The upper half of a 200 mm map ball for a desk globe turns on a fixed 5 mm axle and must be smooth and silver outside for the print. With the ball's centre as datum, the other half butts against it at the equator plane and sends up a centring lip 3 mm high, of 98.85 mm outer radius at its root, narrowing by 1 degree, with a 0.4 mm root fillet; the two are joined for good with solvent cement. At the pole a fixed flange, 17 mm across, has its face at 100.1 mm, and the ball needs 0.4 mm of clearance there when centred. A hand may press on it with 50 N, the axle takes 10.5 N across at the pole, rooms reach 40 °C, and 40,000 are made a year.

High-impact polystyrene takes knocks, paint and solvent cement, and at 40,000 a year injection moulding pays. The gate sits at the pole, where drilling the bearing removes it.

The wall is 2.2 mm, enough to share between two lips at the equator. The rebate here is 98.87 mm in radius, which leaves a 1.1 mm rim outside the other half's lip. It tapers by the same 1°, so the lap closes to 0.02 mm a side for the cement. It is 3.4 mm deep, so the rims butt before the lip bottoms, and a 0.4 mm chamfer clears the lip's root fillet.

The pole is cut flat at 99.7 mm, which gives the 0.4 mm of clearance. Behind it a boss 10 mm long and about 9 mm across holds the 5.2 mm bore, with 0.2 mm of play on the axle. A 60° lead-in at its inner end guides the axle when the shell is lowered over it. The boss has 1° of draft and a 1 mm fillet at the wall.

The part in FreeCAD (millimetres):

```python
"""North shell."""

from math import radians, tan

import FreeCAD as App
import Part
from FreeCAD import Vector

BALL_R = 100
WALL = 2.2
POLE_Z = 99.7  # thrust flat under the spacer's flange
LIP_R, LIP_H = 98.85, 3  # stepped lap at the equator
GLUE_GAP, LAP_FILLET = 0.02, 0.4
BOSS_D, BOSS_L, BOSS_FILLET = 9, 10, 1  # pole bearing
BEARING_D, LEAD_IN = 5.2, 0.8
DRAFT = tan(radians(1))  # on moulded walls


def circle_edge(body, r, z):
    circles = [e for e in body.Edges if isinstance(e.Curve, Part.Circle)]
    return min(circles, key=lambda e: abs(e.Curve.Radius - r) + abs(e.Curve.Center.z - z))


def drafted(r, height, way):
    """A cylinder on z = 0 that widens (1) or narrows (-1) upward by the draft."""
    return Part.makeCone(r, r + way * height * DRAFT, height)


def hemisphere():
    """Half a ball, pole up, with its bearing boss."""
    boss_z = POLE_Z - BOSS_L
    boss = drafted(BOSS_D / 2, BOSS_L, 1).translated(Vector(0, 0, boss_z))
    cavity = Part.makeSphere(BALL_R - WALL).cut(boss)
    body = Part.makeSphere(BALL_R).common(Part.makeCylinder(BALL_R + 1, POLE_Z)).cut(cavity)
    body = body.makeFillet(BOSS_FILLET, [circle_edge(body, BOSS_D / 2, BALL_R - WALL)])

    bore = Part.makeCylinder(BEARING_D / 2, BALL_R)
    sink_r = BEARING_D / 2 + LEAD_IN
    sink = Part.makeCone(sink_r, 0, sink_r / tan(radians(30)), Vector(0, 0, boss_z))
    return body.cut(bore).cut(sink)


r, h = LIP_R + GLUE_GAP, LIP_H + LAP_FILLET
shell = hemisphere().cut(drafted(r, h, -1))  # rebate for the south shell's lip
shell = shell.makeFillet(LAP_FILLET, [circle_edge(shell, r - h * DRAFT, h)])
shell = shell.makeChamfer(LAP_FILLET, [circle_edge(shell, r, 0)])

result = shell
Part.show(result)
```
